People will lean on the head of a serving robot. This link must take a 50 N push, square to the screen at the head's top edge, from the plate that carries the electronics to the neck, so that the plastic rear shell carries nothing.

Positions are in the plane of the screen, from its centre. The neck ends in four standoffs with M5 threads, 70 mm to each side and 52 and 86 mm below centre. The carrier plate lies 50 mm nearer the screen, with screw holes 95 mm to each side, 32 mm above and 62 mm below centre. The head's top edge is 161 mm above centre. On the carrier's back sits a circuit board 146 x 102 mm, centred, 21 mm deep with its standoffs. Cables with plugs come through the neck midway between the standoffs, in a slot 70 x 24 mm. 1,500 a year.

The board sits right where a straight block would go, so the link has to straddle it. A hat section does this: a foot on the neck, two side walls, and two flanges turned outward under the carrier. I bend it from 3 mm 5052. The walls leave 162 mm between them, 8 mm on each side of the board.

The neck's screws sit low and the carrier's are spread about the middle, so each wall widens from 50 mm at the foot to 118 mm at the flanges.

The push has a lever of 230 mm about the middle of the neck's screws, or 11.5 N m. Over rows 34 mm apart that makes 338 N, 169 N a screw, and the push itself adds 13 N. With about 12 mm from screw to wall, the foot bends at some 58 MPa, well below yield.

The flanges are tapped M3 after bending, and 3 mm of thread suffices there. The foot repeats the neck's 70 x 24 mm slot, so the plugs pass straight through.

The part in build123d (millimetres):

```python
"""Head yoke. Leads a push on the head from its carrier to the neck, so that the rear shell is only a cover."""

import math
from build123d import *

SIDES = (-1, 1)
CLEAR = {2: 2.4, 3: 3.4, 4: 4.5, 5: 5.5, 6: 6.6, 8: 9}   # ISO 273 clearance holes


def grid(w, h, x=0, y=0):
    """The four corners of a w by h hole pattern about (x, y)."""
    return [(x + i * w / 2, y + j * h / 2) for j in SIDES for i in SIDES]


def tan(angle):
    return math.tan(math.radians(angle))


HEAD_MOUNT_DEEP = 14
NECK_SCREWS, NECK_DEEP, NECK_HOLE = grid(140, 34, 0, -69), 86, (0, -69)
NECK_SLOT, NECK_STAND = (70, 24), 20            # cable slot and standoffs
NECK_YS = (-94, -44)
HEAD_PLATE_T = 2
YOKE_T, YOKE_HALF, YOKE_FOOT, YOKE_TOP, YOKE_SCREWS = 3, 84, NECK_YS, (-74, 44), grid(190, 94, 0, -15)


def peg(at, way, length, d, draft=0):
    """A round from at along way, d across at its start and narrowing by draft."""
    plane = Plane(at, z_dir=way)
    return Solid.make_cone(d / 2, d / 2 - length * tan(draft), length, plane) if draft else Solid.make_cylinder(d / 2, length, plane)


def fold(at, out, up, wide, t, angle=90):
    """A bend of inside radius t. It starts at the point at on the sheet's outer face, runs on along out and turns toward up."""
    at, out, up = Vector(at), Vector(out), Vector(up)
    along = out.cross(up)
    corners = [at + along * (k * wide / 2) + up * rise for k, rise in ((-1, 0), (1, 0), (1, t), (-1, t))]
    return Solid.revolve(Face(Wire.make_polygon(corners)), angle, Axis(at + up * 2 * t, along))


def lip(at, out, up, wide, t, high, r=2):
    """A fold with a flange whose end stands high above the sheet's outer face."""
    at, out, up = Vector(at), Vector(out), Vector(up)
    wall = Plane(at + out * 2 * t + up * 2 * t, x_dir=out.cross(up), z_dir=-out)
    with BuildSketch(wall) as flange:
        Rectangle(wide, high - 2 * t, align=(Align.CENTER, Align.MIN))
        if r:
            fillet(flange.vertices().group_by(Axis.Y)[-1], r)
    return [fold(at, out, up, wide, t), Solid.extrude(flange.sketch.face(), -out * t)]


def drilled(spots, d, z0, z1):
    return [peg((x, y, z0), (0, 0, 1), z1 - z0, d) for x, y in spots]


t, (y0, y1), (top0, top1), base = YOKE_T, YOKE_FOOT, YOKE_TOP, NECK_STAND - NECK_DEEP
flat, low, high = YOKE_HALF - 2 * t, base + 2 * t, -HEAD_MOUNT_DEEP - HEAD_PLATE_T - 2 * t
with BuildPart() as yoke:
    with BuildSketch(Plane.XY.offset(base)):
        with Locations(NECK_HOLE):
            Rectangle(2 * flat, y1 - y0)
            SlotOverall(*NECK_SLOT, mode=Mode.SUBTRACT)
    extrude(amount=t)
    for side in SIDES:
        add(fold((side * flat, (y0 + y1) / 2, base), (side, 0, 0), (0, 0, 1), y1 - y0, t))
        with BuildSketch(Plane.YZ.offset(side * YOKE_HALF)):
            Polygon((y0, low), (y1, low), (y1, low + 7), (top1, high - 7), (top1, high), (top0, high), (top0, high - 7), (y0, low + 7), align=None)
        extrude(amount=t, dir=(-side, 0, 0))
        add(lip((side * (YOKE_HALF - t), (top0 + top1) / 2, high), (0, 0, 1), (side, 0, 0), top1 - top0, t, 22, 4))
    add(drilled(NECK_SCREWS, CLEAR[5], base, base + t) + drilled(YOKE_SCREWS, 3, high + t, high + 2 * t), mode=Mode.SUBTRACT)

result = yoke.part
```
